A reactor vessel hangs by two lugs on a pair of beams across its welded stand, and a third beam lower down carries a terminal box. One design should serve all three places. With two stands in a system and four systems a year, that makes 24.

The stand is built of 50.8 mm square tube, and the beam fits flush between members 1,308.4 mm apart. From the end on the stand's outer side:

- A vessel lug, 28 mm thick and 150 mm wide, rests on top at 739.2 mm. Two M6 x 35 screws come down through it, 16 mm either side of that point.
- The box's hanger is screwed up from below with two M6 screws, at 934.2 and 1,214.2 mm.

The pump hangs off one side of the vessel, so the nearer beam takes most of the weight: an estimated 456 kg, or 4.5 kN, at the lug. The stand is indoors, in air.

The beam has to carry 4.5 kN near mid-length and also hold screws that can't be reached from inside a closed tube. A thick wall answers both: 50.8 mm square tube with 6.35 mm walls, sawn square, tapped and welded in.

Pinned at its ends, the beam sees 4,470 × 739 × 569 / 1,308 = 1.44 kN m under the lug. At the tapped holes, where I is about 330,000 mm⁴, that gives some 110 MPa. S235 yields at 235 MPa, so there is a factor of two, and painted mild steel is enough outside the vacuum. With a 3 mm wall the stress would be about 180 MPa, and an M6 screw would find only three threads. Here it has six.

All four M6 holes are in one face. For the vessel that face is up; for the terminal box the beam is turned over so that it faces down. Each place leaves two holes unused, which costs less than keeping two kinds of beam.

The part in build123d (millimetres):

```python
"""Stand beam."""

from functools import cache
from math import cos, radians, sin
from build123d import *

REACTOR_X = 940
TUBE, TUBE_WALL, TUBE_R = 50.8, 3, 4
BEAM_WALL, BEAM_R = 6.35, 8                     # the tubes that are tapped and carry the vessels
HALF = TUBE / 2
STAND_X0 = 320
STAND_X1 = 1730
BOX_X = 605
MOUNT_X = 16
SS = "stainless steel 304L"
STEEL = "mild steel S235"
BRIGHT = "stainless steel"
BLUE = "#1b2f4b paint"
Z = Vector(0, 0, 1)
HERE = Pos(0, 0, 0)
CUT = Mode.SUBTRACT


def up(z):
    return Pos(0, 0, z)


def aim(origin, z_dir, x_dir):
    return Plane(origin=origin, x_dir=x_dir, z_dir=z_dir).location


def radial(azimuth, r, z=0, rise=0):
    """A place at r from (0, 0, z) whose z points outward, and whose y points upward."""
    a, e = radians(azimuth), radians(rise)
    out = Vector(cos(a) * cos(e), sin(a) * cos(e), sin(e))
    return aim(Z * z + out * r, out, (-sin(a), cos(a), 0))


def both(v):
    return (-v, v)


def rod(d, z0, z1, *at, mode=Mode.ADD):
    with Locations(*[a * up((z0 + z1) / 2) for a in at or [HERE]]):
        Cylinder(d / 2, abs(z1 - z0), mode=mode)


def hole(d, z0, z1, *at):
    rod(d, z0, z1, *at, mode=CUT)


PIECES = {}


def listed(**entry):
    """Enters make_<piece> in the parts list under its own name."""
    def enter(function):
        folder = function.__name__.removeprefix("make_")
        words = " ".join(w.upper() if w in ("a", "b") or w[:2] == "cf" else w.capitalize() if w[1:2].isdigit() else w for w in folder.split("_"))
        make = cache(function)
        make.title = words[0].upper() + words[1:]
        PIECES[make.title] = entry if "bought" in entry else {"folder": folder, **entry}
        return make
    return enter


def made(material=SS, finish=BRIGHT, **more):
    return listed(material=material, finish=finish, **more)


def frame_tube(length, wall=TUBE_WALL, r=TUBE_R):
    with BuildPart() as p:
        with BuildSketch():
            RectangleRounded(TUBE, TUBE, r)
            RectangleRounded(TUBE - 2 * wall, TUBE - 2 * wall, r - wall, mode=CUT)
        extrude(amount=length)
    return p.part


SUPPORT_SCREW_X = 140
STAND_SPAN = STAND_X1 - STAND_X0 - 2 * TUBE
STAND_START = TUBE - STAND_X1                   # where the rails along x begin
BOX_SCREW_X = SUPPORT_SCREW_X
STAND_BEAM_HOLES = [radial(0, HALF, x - middle - STAND_START) for middle, spread in ((REACTOR_X, MOUNT_X), (BOX_X, BOX_SCREW_X)) for x in both(spread)]


@made(STEEL, BLUE)
def make_stand_beam():
    """Carries a lug of the vessel or, turned over, the terminal box. Drawn along z from its end on the stand's outer side, with the tapped face toward +x."""
    with BuildPart() as p:
        add(frame_tube(STAND_SPAN, BEAM_WALL, BEAM_R))
        hole(6, -HALF, 0, *STAND_BEAM_HOLES)
    return p.part


result = make_stand_beam()
```
